This rack raises and lowers a robot's arm. Its pinion has module 2, 24 teeth and a right-hand helix of 19.53°, and moves it 160 mm a turn with up to 2.7 kN.

Measured from the rack's upper end, the pinion works from 113 to 1,213 mm, and may overrun by 40 mm before the bumpers. The pitch line lies 17.5 mm from the rack's back.

The back lies on the arm and one flank against a fin. Screws M5 come through the fin 8 mm from the back, every 100 mm from 50 mm on.

The opposite flank carries two steel flags, 90 mm long, centred at 202 and 1,366 mm and 6 mm from the back. Each has two M5 screws 70 mm apart. Inductive switches look at this flank and must respond to the flags alone. 120 a year.

The lower flag ends at 1,411 mm, so the flags set the length, not the pinion. I make the rack 1,500 mm, which takes fifteen screws at the fin's pitch with 50 mm left at each end.

It is C45, sawn from 20 mm square bar. The teeth are cut and induction-hardened, which bends a long bar, so it is straightened and then ground on all four sides to 19.5 mm.

The fixing threads are blind, 14.5 mm deep from the fin's side. None of these screws breaks the outer flank, and the switches see only the flags there. The flags' own threads are 9 mm deep and lie at least 13 mm along from the others, so the two sets don't meet.

If one tooth takes the whole 2.7 kN at its tip, its root sees 6 × 2,700 × 4.5/(19.5 × 5.2²) ≈ 138 MPa. The teeth are 0.04 mm thin for backlash.

CAD program (CadQuery, mm):

```python
"""Lift rack. Screwed from the fin's side, so that the switches see only the flags."""

from math import acos, cos, degrees, pi, radians, tan
import cadquery as cq

PITCH = {3: 0.5, 4: 0.7, 5: 0.8, 6: 1, 8: 1.25, 10: 1.5, 12: 1.75}
DRILL_POINT = tan(radians(31))  # height of a 118 degree point over its radius
LIFT_RANGE = (-987, 113)  # stroke 1100
RACK_MODULE, PINION_TEETH, PINION_LEAD = 2, 24, 160
PINION_R = PINION_LEAD / (2 * pi)
HELIX = degrees(acos(RACK_MODULE * PINION_TEETH / (2 * PINION_R)))
RACK_PITCH = PINION_LEAD / PINION_TEETH
RACK_SIDE = 19.5
LIFT_RACK_L = 1500
RACK_BACK = RACK_SIDE - RACK_MODULE  # pitch line to back
RACK_HOLE_PITCH = 100
RACK_HOLE_IN = 8
RACK_BACKLASH = 0.04
FLAG, FLAG_END, TRIP = (90, 16, 5), 10, 2  # one switch on a flag is home; both are, TRIP past the range, overtravel
SWITCH_Y = 15
LIFT_DRIVE_Z = 245
LIFT_RACK_START = -1100
LIFT_SWITCH_AT = (36, 124)
ARM_SIDE = 60
FLAG_LEAD = FLAG[0] / 2 - SWITCH_Y + TRIP
LIFT_TRIPS = (LIFT_RANGE[0] - FLAG_LEAD, LIFT_RANGE[1] + FLAG_LEAD)


def spaced(length, pitch):
    """As many places as fit at that pitch, centred on the length."""
    count = int((length - 1) // pitch) + 1
    return [(length - (count - 1) * pitch) / 2 + k * pitch for k in range(count)]


def rack_holes(length):
    return [(RACK_BACK - RACK_HOLE_IN, y) for y in spaced(length, RACK_HOLE_PITCH)]


def flag_holes():
    x = ARM_SIDE / 2 + RACK_BACK - LIFT_SWITCH_AT[0]
    middle = LIFT_DRIVE_Z - LIFT_RACK_START - LIFT_SWITCH_AT[1]
    return [(x, middle + run + side * (FLAG[0] / 2 - FLAG_END)) for run in LIFT_TRIPS for side in (-1, 1)]


def tapped(size, depth):
    """Blind thread up along z; the tap drill goes two pitches further and ends in its point."""
    drill_r = round(size - PITCH[size], 1) / 2
    drill_depth = depth + 2 * PITCH[size]
    return (
        cq.Workplane("XZ")
        .polyline([
            (0, 0),
            (size / 2, 0),
            (size / 2, depth),
            (drill_r, depth),
            (drill_r, drill_depth),
            (0, drill_depth + drill_r * DRILL_POINT),
        ])
        .close()
        .revolve(360, (0, 0), (0, 1))
    )


def placed(tool, points, z):
    return (
        cq.Workplane("XY", origin=(0, 0, z))
        .pushPoints(points)
        .eachpoint(lambda loc: tool.val().moved(loc))
    )


def rack_comb(module, centres, pitch, backlash, z, helix=0):
    """What the cutter takes from a rack whose pitch line is the y axis and whose teeth point to -x."""
    slope, tip, root = tan(radians(20)) / cos(radians(helix)), -1.1 * module, 1.25 * module
    mouth, floor = (pitch / 4 + backlash / 2 - x * slope for x in (tip, root))
    gaps = [corner for y in centres for corner in ((tip, y - mouth), (root, y - floor), (root, y + floor), (tip, y + mouth))]
    outline = [(2 * tip, gaps[0][1]), *gaps, (2 * tip, gaps[-1][1])]
    return cq.Wire.makePolygon([cq.Vector(x, y, z) for x, y in outline], close=True)


def rack_bar(length):
    """Helical rack along y; the pitch line is the y axis."""
    skew = RACK_SIDE * tan(radians(HELIX))
    centres = [k * RACK_PITCH - skew / 2 for k in range(-1, round(length / RACK_PITCH) + 2)]
    comb = rack_comb(RACK_MODULE, centres, RACK_PITCH, RACK_BACKLASH, -RACK_SIDE / 2, HELIX)
    teeth = cq.Solid.extrudeLinear(comb, [], cq.Vector(0, skew, RACK_SIDE))
    return (
        cq.Workplane("XY")
        .box(RACK_SIDE, length, RACK_SIDE, centered=(False, False, True))
        .translate((-RACK_MODULE, 0, 0))
        .cut(cq.Workplane(obj=teeth))
    )


rack_hole = tapped(5, 14.5)
flag_hole = tapped(5, 9).rotate((0, 0, 0), (1, 0, 0), 180)

result = (
    rack_bar(LIFT_RACK_L)
    .cut(placed(rack_hole, rack_holes(LIFT_RACK_L), -RACK_SIDE / 2))
    .cut(placed(flag_hole, flag_holes(), RACK_SIDE / 2))
)
```
